The idling pulley of a robot's track turns on this fixed axle, which stands out from one frame wall like a stub. The wall is 8 mm thick with a 4.3 mm hole. From its outer face, the pulley's two ball bearings, 4 mm in bore, lie between 5.4 and 15.6 mm; a loose spacer ring, 2 mm long and 4.1 mm in bore, goes before them, and a 7 mm long retaining collar follows them. Track tension and a hand leaning on the robot load the pulley with up to 50 N at 10.5 mm. A learner fits the axle with hand tools and may remove it again. The robot is used indoors, and 40,000 axles are needed each year.

I clamp the axle to the wall with a nut on each side, so it needs an M4 thread at one end and a smooth shank at the other. A 5 mm lock nut, the 8 mm wall and a 3.2 mm nut take 16.2 mm, and the thread is 17.5 mm long.

Bending is worst in the thread at the outer nut: 50 N x 7.3 mm = 365 N mm on a 3.14 mm root gives 120 MPa. Stainless steel 304 yields above 200 MPa and needs no plating that would alter the bearing fit.

The blank is headed from wire and the thread is rolled. A neck of 3.55 mm diameter, 1 mm long, gives the rolling dies their run-out and ends before the first bearing. The shank is ground to 3.98 mm, so that the bearings slide on. A screwdriver slot, 0.8 mm wide and 1.2 mm deep, holds the axle still while the nuts are tightened. The length is 40 mm.

The part in OpenSCAD (millimetres):

```openscad
// Axle. z = 0 is the threaded end; the wall's outer face is at z = 13.5.

$fn = 96;

M4 = 4;
SHAFT_D = 3.98;
EDGE = 0.3;
AXLE_L = 40;
AXLE_THREAD = 17.5;
AXLE_NECK = [3.55, 1];
AXLE_SLOT = [0.8, 1.2];

eps = 0.01;

module axle() {
    difference() {
        rotate_extrude()
            polygon([
                [0, 0],
                [M4 / 2, 0],
                [M4 / 2, AXLE_THREAD],
                [AXLE_NECK[0] / 2, AXLE_THREAD],  // run-out of the rolled thread
                [AXLE_NECK[0] / 2, AXLE_THREAD + AXLE_NECK[1]],
                [SHAFT_D / 2, AXLE_THREAD + AXLE_NECK[1]],
                [SHAFT_D / 2, AXLE_L - EDGE],
                [SHAFT_D / 2 - EDGE, AXLE_L],
                [0, AXLE_L]
            ]);

        translate([-M4, -AXLE_SLOT[0] / 2, AXLE_L - AXLE_SLOT[1]])
            cube([2 * M4, AXLE_SLOT[0], AXLE_SLOT[1] + eps]);
    }
}

axle();
```
